A drone that weighs 2.7 kg loaded has no wheels and slides to a stop on rough grass several times a day; this part protects its soft foam belly. It lies on a flat 60 mm wide that runs from 170 mm ahead of the wing root's leading edge to 80 mm behind it, and must leave open two 4 mm drain holes on the centreline, 120 mm ahead of that edge and 62 mm behind it. It lives in wet grass and sunlight, and 200 are needed a year.

The skid has to slide and resist wear while adding little mass to the belly. A flat sheet of black ABS does this; plain ABS turns brittle in sunlight, and carbon black slows that. It is cut on a router, without tooling of its own. A laser would melt the edge and drive hydrogen cyanide out of the ABS.

- At 56 x 220 mm it covers most of the flat and leaves 2 mm of foam on each side, so its edge does not overhang.
- 0.8 mm of thickness gives about 9.6 cm³, or 10 g.
- The corners have a radius of 20 mm. A square corner would be the first place for grass to catch and peel the bond.
- Two 4 mm holes continue the belly's drains. They lie 85 mm ahead of the sheet's middle and 97 mm behind it, so the skid has a front and a rear.

The whole face is glued, with no screw heads to wear or snag.

The model, in FreeCAD:

```python
"""Belly skid, drawn about its middle; y runs aft.

BELLY_DRAINS_Y and SKID_Y, the skid's middle, count from the wing root's leading edge.
"""

import FreeCAD as App
import Part
from FreeCAD import Vector

SKID_T = 0.8
BELLY_DRAINS_Y = (-120, 62)
DRAIN_D = 4
SKID_SIZE, SKID_Y = (56, 220), -35

skid = Part.makeBox(SKID_SIZE[0], SKID_SIZE[1], SKID_T, Vector(-SKID_SIZE[0] / 2, -SKID_SIZE[1] / 2, 0))
skid = skid.makeFillet(20, [e for e in skid.Edges if e.BoundBox.ZLength > SKID_T / 2])

drains = [Part.makeCylinder(DRAIN_D / 2, SKID_T + 2, Vector(0, y - SKID_Y, -1)) for y in BELLY_DRAINS_Y]

result = skid.cut(drains)
Part.show(result)
```
